Eight lithium cells, 18.6 mm across and 65 mm long, lie side by side at 20 mm pitch in a satellite's metal battery box, and two of these parts hold them, one near each end. The cans stand at different potentials, so none may touch another or the box. The room is 170 mm long between the end walls and 22 mm high from floor to lid, with the cells at mid-height and a heater pad under their middle 30 mm; launch puts 44 N on each part, which is fixed from outside through the end walls, and four are needed a year.

The part has to insulate and still hold a thread, so it is milled from 8 mm phenolic laminate. A mould for four a year makes no sense.

It is a bar of 169.9 x 22 mm with eight 18.7 mm holes. That leaves 1.3 mm of laminate between neighbours and 1.65 mm above and below. The bar fills the box's height, so launch presses it on the floor or the lid and not on its screws alone. Chamfers of 0.3 mm guide the cells in, which are then bonded.

Each end has an M2.5 thread, 5.5 mm deep. At mid-height only 5.6 mm of material is left beside the last cell, and the tap's run-out would break through. The thread therefore sits 7.5 mm higher, where the round hole has curved away and at least 8 mm remains.

The part in OpenSCAD (millimetres):

```openscad
// Cell comb. An insulator: the cans that it holds stand at four potentials.
// Drawn lying flat: +Y is up in the box, and Z runs along the cells.

$fn = 96;

PITCH = 0.45;  // M2.5
PLAY = 0.1;  // off the bar's length, and on each hole's diameter
LEAD_IN = 0.3;
BATTERY_ROOM = [170, 76, 22];
LI_D = 18.6;
LI_PITCH = 20;
LI_COUNT = 8;
COMB_T = 8;
COMB_SCREW = 7.5;
eps = 0.01;

LI_X = [for (k = [0 : LI_COUNT - 1]) (k - (LI_COUNT - 1) / 2) * LI_PITCH];

// A through hole for one cell, with a lead-in at both ends.
module cell_hole() {
    r = (LI_D + PLAY) / 2;
    rotate_extrude()
        polygon([
            [0, -eps],
            [r + LEAD_IN + eps, -eps],
            [r, LEAD_IN],
            [r, COMB_T - LEAD_IN],
            [r + LEAD_IN + eps, COMB_T + eps],
            [0, COMB_T + eps]
        ]);
}

// A blind thread down from z = 0, with the tap drill two pitches deeper.
module tapped(size, pitch, depth) {
    core = (size - pitch) / 2;
    end = depth + 2 * pitch;
    rotate_extrude()
        polygon([
            [0, eps],
            [0, -end - core * tan(20)],
            [core, -end],
            [core, -depth],
            [size / 2, -depth],
            [size / 2, eps]
        ]);
}

difference() {
    translate([0, 0, COMB_T / 2])
        cube([BATTERY_ROOM[0] - PLAY, BATTERY_ROOM[2], COMB_T], center = true);

    for (x = LI_X)
        translate([x, 0, 0])
            cell_hole();

    for (s = [-1, 1])
        translate([s * (BATTERY_ROOM[0] - PLAY) / 2, COMB_SCREW, COMB_T / 2])
            rotate([0, s * 90, 0])
                tapped(2.5, PITCH, 5.5);
}
```
